- Comes down on a canvas's top edge and keeps it from falling forward off an easel. It carries no weight.
- Datum: the mast's front face, against which the canvas's back lies, and the lip's lowest face.
- It must catch panels up to 5 mm deep, canvases up to 20 and canvases of 38, without any change of parts.
- It is fixed to a sliding block 120 wide, which bears on its top 20 mm above the lowest face, over a depth of 25. Two cheeks stand behind it at the datum face. Through each comes a 4 x 40 wood screw, 44 each side of the middle and 14 up; 26 mm of it enters the lip.
- Forward load from a knock: about 20 N.
- Studio air, 35 to 65% humidity. 300 a year.

Three canvas depths call for three catches, so I step the underside. From the mast outwards the steps end at 6, 21 and 41 mm, each a little beyond the panel or canvas that it takes. They are cut 8, 6 and 3 mm up from the lowest face. Each canvas top therefore sits behind a shoulder 2 or 3 mm high, which is enough to hook it. Seen from the front, the lip hides 8 mm of a panel, 6 of a standard canvas and 3 of a deep one.

The lip is 55 deep, which leaves 14 mm of wood in front of the last shoulder, and 152 wide, 16 beyond the block on each side.

Above the deepest step 12 mm of thickness remains. The screws at 14 up run through the middle of it, in pilot holes 27 deep.

It is mahogany, routed from 20 mm board on both faces. The front and ends are rounded to 6 mm, and the back stays square to seat on the cheeks.

The model, in OpenSCAD:

```openscad
// Clamp lip, drawn upside down: z = 0 is its lowest face in use, and its top lies at z = -20. y = 0 is the mast's front face.

$fn = 96;
EPS = 0.01;

SIDES = [-1, 1];
SCREW = [4, 40];
PILOT = 0.7;  // of a wood screw's diameter
CHEEK_T = 14;
LIP_D = 55;
BOARD_SCREW_X = 44;
BOARD_SCREW_Z = -14;
BOARD_T = 20;
BOARD_CORNER_R = 10;
BOARD_EASE = 6;
LIP_L = 152;
CATCHES = [[41, 3], [21, 6], [6, 8]];  // width and depth of the steps under the lip: deep canvas, standard canvas, panel

// For a wood screw that comes through `grip` of another piece.
function pilot_hole(screw, grip) =
    [round(PILOT * screw[0] * 10) / 10, screw[1] - grip + 1];

BOARD_HOLES = [for (side = SIDES) [side * BOARD_SCREW_X, BOARD_SCREW_Z]];

// Section through the board's thickness, with eased edges.
module board_profile(length) {
    hull()
        for (side = SIDES, z = [-BOARD_EASE, BOARD_EASE - BOARD_T])
            translate([side * (length / 2 - BOARD_EASE), z])
                circle(r = BOARD_EASE);
}

module board_corner() {
    rotate_extrude()
        intersection() {
            board_profile(2 * BOARD_CORNER_R);
            translate([0, -BOARD_T])
                square([BOARD_CORNER_R, BOARD_T]);
        }
}

// Rounded at the front and the ends, square at the back.
module board(length, depth) {
    hole = pilot_hole(SCREW, CHEEK_T);
    difference() {
        hull() {
            rotate([90, 0, 0])
                linear_extrude(depth - BOARD_CORNER_R)
                    board_profile(length);
            for (side = SIDES)
                translate([side * (length / 2 - BOARD_CORNER_R), BOARD_CORNER_R - depth, 0])
                    board_corner();
        }
        for (p = BOARD_HOLES)
            translate([p[0], EPS, p[1]])
                rotate([90, 0, 0])
                    cylinder(d = hole[0], h = hole[1] + EPS);
    }
}

module lip() {
    difference() {
        board(LIP_L, LIP_D);
        for (catch = CATCHES)
            translate([-LIP_L / 2 - EPS, -catch[0], -catch[1]])
                cube([LIP_L + 2 * EPS, catch[0] + EPS, catch[1] + EPS]);
    }
}

lip();
```
